A robot covers and uncovers small incubation trays during an overnight run. Design the loose cover. Datum: tray centre, in the plane of its rim.

1. The rim measures 55 × 103 mm outside. One rear corner steps in by about 38 × 12 mm; the cover must still fit either way round.
2. A flange surrounds the tray 11.8 mm below the rim and mustn't be touched.
3. Trays stand side by side at 66 mm pitch, all covered.
4. Two holding electromagnets, 25 mm across, land 17 mm either side of the centre, across the width. Lifted mass: at most 0.1 kg.
5. The robot may set the cover down 2 mm off in any direction; it must find its seat.
6. The tray rocks 8° each way. Air is damp, surfaces may be at 4 °C, and salt buffer splashes.
7. 600 a year.

The magnets decide the material: it must be magnetic and survive salt and dew. Ferritic 430 stainless is magnetic and stands dew, where common 304 would hardly be held. Salt buffer that dries on bare 430 pits it, so the lid needs its powder coating: on both faces, and on the cut edges, which are deburred first. A chipped lid is replaced. Laser cutting and four folds need no special tool.

The top is a plain 58 × 106 mm rectangle of 0.8 mm sheet. It covers the stepped corner whichever way it lands. With its skirts it has about 9,050 mm² of sheet, so it weighs 9,050 × 0.8 × 0.0077 = 56 g.

The skirts drop 10 mm and flare outward by 12°. At their mouth they clear the rim by about 2.8 mm a side, enough to catch a 2 mm error. At the top the clearance shrinks to about 0.9 mm, which keeps the lid in place as the tray rocks.

The skirts end 2.4 mm above the flange, and neighbouring lids keep 3.7 mm between them. The corners are left open, so each side folds freely. One short skirt has two 2.6 mm holes.

The part in build123d (millimetres):

```python
"""Tray lid."""

import math
from build123d import *

LID_T, LID_W, LID_L, LID_H, LID_FLARE = 0.8, 58, 106, 10, 12  # the skirts flare by this angle, to find their seat
X, Y, Z = Vector(1, 0, 0), Vector(0, 1, 0), Vector(0, 0, 1)
SIDES = (-1, 1)


def facing(point, way, across=None):
    """A place whose z points along way."""
    return Plane(origin=point, z_dir=way, x_dir=across).location


def seats(out, points, on=(Location(),)):
    """Places at these points, measured from each place in on, with their z toward out."""
    return [at * facing(p, out) for at in on for p in points]


CUT = Mode.SUBTRACT
UP = (Align.CENTER, Align.CENTER, Align.MIN)
ALONG = {"x": Plane.YZ, "y": Plane.XZ, "z": Plane.XY}


def both(size):
    return (-size / 2, size / 2)


def rod(d, z, at=((0, 0),), mode=Mode.ADD):
    """Cylinders between two heights, along z of each point or place."""
    with Locations(*at), Locations((0, 0, z[0])):
        Cylinder(d / 2, z[1] - z[0], align=UP, mode=mode)


def prism(outline, span, axis="z", mode=Mode.ADD):
    """A sketch extruded between two coordinates of an axis."""
    way = dict(x=X, y=Y, z=Z)[axis]
    extrude(Pos(way * span[0]) * (ALONG[axis] * outline), span[1] - span[0], dir=way, mode=mode)


def outline(corners, radius=0):
    """A polygon with round corners; a corner's third number is its own radius."""
    face = Face(Wire.make_polygon([c[:2] for c in corners]))
    for x, y, r in ((*c, radius)[:3] for c in corners):
        if r:
            face = face.fillet_2d(r, [face.vertices().sort_by_distance((x, y, 0))[0]])
    return face if face.normal_at().Z > 0 else -face


def fold(axis, corners, t, span, radius=None):
    """Sheet folded along an axis: one of its faces runs through the corners, and the metal lies to their left."""
    points, radius = [Vector(c) for c in corners], radius or t
    ways = [(b - a).normalized() for a, b in zip(points, points[1:])]
    near, far = [], []
    for p, a, b in zip(points, [ways[0], *ways], [*ways, ways[-1]]):
        q, turn = p + Z.cross(a + b) * (t / (1 + a.dot(b))), a.cross(b).Z
        near.append((p.X, p.Y, (radius + t * (turn > 0)) * (abs(turn) > 1e-6)))
        far.append((q.X, q.Y, (radius + t * (turn < 0)) * (abs(turn) > 1e-6)))
    prism(outline(near + far[::-1]), span, axis)


def pan(length, width, height, t, z=0, flare=0, relief=0):
    """A floor at z with four sides folded up (down, if height is negative), open at the corners, where relief parts their bends; they lean out by flare degrees."""
    out = abs(height) * math.tan(math.radians(flare))
    for axis, size, span in (("x", width, length), ("y", length, width)):
        corners = [(-size / 2 - out, z + height), (-size / 2, z), (size / 2, z), (size / 2 + out, z + height)]
        fold(axis, corners if height > 0 else corners[::-1], t, both(span - 4 * t - 2 * relief))


skirt = Pos(0, -LID_L / 2, LID_T) * Rot(-LID_FLARE, 0, 0)
with BuildPart() as lid:
    pan(LID_W, LID_L, -LID_H, LID_T, LID_T, LID_FLARE)
    rod(2.6, (-LID_T, 0), seats(-Y, [(s * 19, 0, -5.5) for s in SIDES], [skirt]), CUT)

result = lid.part
```
